Paint runs from the cup of a spray gun to its head through this stem, which also carries the cup and lets it be turned upright or taken off. Along the stem, from the centre line of the cup's outlet, the aluminium elbow under the cup has an eye reamed to 7 mm from 6.2 mm on the gun's side to 3 mm beyond, and left at 6.8 mm from there to its closed floor at 3.5 mm, crossed by a 4 mm paint bore from above; the gun's inlet ends 12 mm away with a 60° inner cone, 8 mm wide at the mouth, leading to a 4 mm bore. A loose nut pulls the two together: its flange, 2 mm thick with a 7.2 mm hole, lies from 7 to 9 mm, and its core is 9 mm wide. A full cup turns the joint with 0.16 Nm, the tightened nut may hold 2 Nm, everything is brushed out with thinners, and 20,000 are made a year.

The stem must seal twice: for good in the elbow, and again and again in the inlet. It is turned from C360 brass, left bare.

In the elbow it is a press fit, 7.04 mm in 7 mm, held to js8. By estimate this carries 3 Nm, more than the clamped cone, so the cup slips at the cone and not in the press fit; a test has to confirm it. The end tapers over its last millimetre to start in the eye, and to clear the 6.8 mm left at its floor.

On the gun's side an 8.8 mm head carries a 60° cone that seats in the inlet with no washer. The nut's flange pulls on the shoulder behind it. The nut has to be on the stem before pressing, since the head cannot pass its hole.

A 4 mm bore runs right through, with the eye's floor as its end. A 3.5 mm cross hole in one wall meets the cup's outlet, so a brush enters from both sides.

The model, in CadQuery:

```python
"""Swivel stem. Pressed through the cup nut to the floor of the elbow's eye. A brush reaches its bore from the cone, and its cross hole from the cup."""

import math

import cadquery as cq

CONE = 2 * math.tan(math.radians(30))
PORT_FACE = 15
PAINT_D = 4
CUP_Y = 40
EYE_W = 12.4
CUP_NUT_L = 12
CUP_NUT_GAP = 0.8
CUP_NUT_FLANGE = 2
UNION_L = 13
UNION_CONE_D = 8
SWIVEL_D, SWIVEL_END, SWIVEL_HEAD_D, SWIVEL_NOSE_D, CROSS_HOLE = 7, 3.5, 8.8, 5, 3.5
SWIVEL_TIGHT = 0.04  # the middle of H7/u8 in the elbow: this fit carries the cup and seals the paint
CUP_NUT_Y, UNION_END = -EYE_W / 2 - CUP_NUT_GAP - CUP_NUT_L, PORT_FACE + UNION_L - CUP_Y


def half_section(*corners):
    """The closed profile of a solid of revolution about z, through corners (diameter, z)."""
    points = [(0, corners[0][1]), *[(d / 2, z) for d, z in corners], (0, corners[-1][1])]
    return cq.Workplane("XZ").polyline(points).close()


d, shoulder = SWIVEL_D + SWIVEL_TIGHT, CUP_NUT_Y + CUP_NUT_L - CUP_NUT_FLANGE
cone = [(size, UNION_END + (size - UNION_CONE_D) / CONE) for size in (SWIVEL_NOSE_D, SWIVEL_HEAD_D)]
cross_hole = cq.Workplane("XZ").circle(CROSS_HOLE / 2).extrude(d)

stem = (
    half_section(*cone, (SWIVEL_HEAD_D, shoulder), (d, shoulder), (d, SWIVEL_END - 1), (d - 0.6, SWIVEL_END))
    .revolve(360, (0, 0, 0), (0, 1, 0))
    .faces(">Z")
    .workplane(origin=(0, 0, SWIVEL_END))
    .hole(PAINT_D)
    .cut(cross_hole)
)

result = stem
```
